A finger lever in a toy mechanical hand, 3 mm thick with an 8.4 mm bore, swings 25° on this part with up to 19 N on the pivot. Two fixed cheeks, 3 mm thick and 9.4 mm over their outer faces, support it in 8.2 mm holes, each with a notch 2.2 mm wide that reaches 5 mm from the axis. A cap closes each end: its split shank is 5.4 mm across and 4.7 mm long, with barbs 6.1 mm across that start 3.2 mm below the cap's face, and it must snap in by hand at any angle and come out again; the yearly need is 240,000.

The lever should turn on something smoother than the edge of a board, and the caps need a springy seat. Moulded PP gives both.

It is a tube of 8 mm outside and 9.6 mm long. That is 0.2 mm more than the cheeks, so the caps don't pinch them. The pressure under the lever is 19 / (8 x 3) = 0.8 MPa.

The bore is 5.5 mm for the first 3.2 mm from each end, then 0.2 mm deeper all round. The barbs spring out behind that lip at any angle. The two shanks take 9.4 mm of the length and don't meet.

A key at one end, 2 mm wide and 2.6 mm long, sits in one cheek's notch and stops the sleeve from turning. The bore has 0.6° of draft toward each end, and PP gives enough for the core pins to strip past the lips. Apart from the chamfered ends, the wall is at least 1 mm.

CAD program (FreeCAD, mm):

```python
"""Lever sleeve."""

from math import radians, tan

import FreeCAD as App
import Part
from FreeCAD import Vector

BOARD, FIT, PLAY = 3, 0.2, 0.3
LEVER_GAP = 3.4
SLEEVE, SLEEVE_BORE, SLEEVE_LIP, SLEEVE_GROOVE, SLEEVE_DRAFT = 8, 5.5, 3.2, 0.2, 0.6  # the bore, which is wider behind a lip at each end
KEY_WIDE, KEY_REACH, KEY_LONG = 2, 4.8, 2.6  # the key at one end of a sleeve, and its notch under the cap

LEVER_SIDE = LEVER_GAP / 2 + BOARD
LEVER_SLEEVE = 2 * LEVER_SIDE + FIT
length = LEVER_SLEEVE

bore, end, lip = SLEEVE_BORE / 2, length / 2, length / 2 - SLEEVE_LIP
draft = tan(radians(SLEEVE_DRAFT))
half = [(bore + SLEEVE_GROOVE, lip - SLEEVE_GROOVE), (bore, lip), (bore + SLEEVE_LIP * draft, end - PLAY), (bore + PLAY, end), (SLEEVE / 2 - PLAY, end), (SLEEVE / 2, end - PLAY)]
corners = [(bore + SLEEVE_GROOVE - lip * draft, 0), *half, *[(r, -z) for r, z in reversed(half)]]
profile = Part.Face(Part.makePolygon([Vector(r, 0, z) for r, z in corners + corners[:1]]))
tube = profile.revolve(Vector(0, 0, 0), Vector(0, 0, 1), 360)

key = Part.makeBox(KEY_REACH - (SLEEVE / 2 - PLAY), KEY_WIDE, KEY_LONG, Vector(SLEEVE / 2 - PLAY, -KEY_WIDE / 2, -end))
outer = [e for e in key.Edges if abs(e.CenterOfMass.x - KEY_REACH) < 1e-4 and abs(e.CenterOfMass.y) < 1e-4]
key = key.makeFillet(PLAY, outer)

result = tube.fuse(key).removeSplitter()
Part.show(result)
```
